Keep spray mist out of a drone's body where a power socket looks through the wall of its removable cover. The window in the cover is 22 x 11.5 mm. Centred behind it stands the socket, 21 x 10.5 outside, with a flat rim 1 mm wide round its 19 x 8.5 mouth. The rim lies 1.3 mm behind the cover's inner face at mid-height, and that face leans by 3°. A plug must enter the mouth freely, and the cover slides up and off past the socket. 300 a year.

The gap isn't even: over the socket's 10.5 mm height, a 3° lean changes it by about 0.5 mm. Soft foam takes that up where solid rubber would push the cover away. The window stands 0.5 mm clear of the socket on every side, so the cover doesn't back the foam in front of the rim. What seals is a lip of foam 1.5 mm wide, which the rim pushes out into the window: at 2 mm thick by 0.7 at mid-height, and still by about 0.4 where the gap is widest. The lip presses more lightly than foam squeezed between two walls. It touches the rim all round, which keeps out mist but not a jet of water.

The outside is 31 x 20.5, which leaves a band 4.5 wide round the window to stick to the cover, so the gasket comes away with it. The opening is 19 x 8.5, the same as the socket's mouth. The foam thus covers the whole 1 mm rim and the slit round the socket, but not the plug's way.

It is a flat shape, cut from sheet with a steel-rule die.

CAD program (FreeCAD, mm):

```python
"""Socket gasket. Stuck inside the cover's window, it lies on the rim of the service socket."""

import FreeCAD as App
import Part
from FreeCAD import Vector

SOCKET_W = 21
SOCKET_H = 10.5
SOCKET_WINDOW_R = 2.5
SOCKET_GASKET_T, SOCKET_GASKET_RIM, SOCKET_WALL = 2, 5, 1


def rounded_box(width, height, thickness, radius):
    box = Part.makeBox(width, height, thickness, Vector(-width / 2, -height / 2, 0))
    upright = [e for e in box.Edges if e.BoundBox.ZLength > thickness / 2]
    return box.makeFillet(radius, upright)


outer = rounded_box(SOCKET_W + 2 * SOCKET_GASKET_RIM, SOCKET_H + 2 * SOCKET_GASKET_RIM, SOCKET_GASKET_T, SOCKET_GASKET_RIM)
window = rounded_box(SOCKET_W - 2 * SOCKET_WALL, SOCKET_H - 2 * SOCKET_WALL, SOCKET_GASKET_T, SOCKET_WINDOW_R - SOCKET_WALL)
gasket = outer.cut(window)

result = gasket
Part.show(result)
```
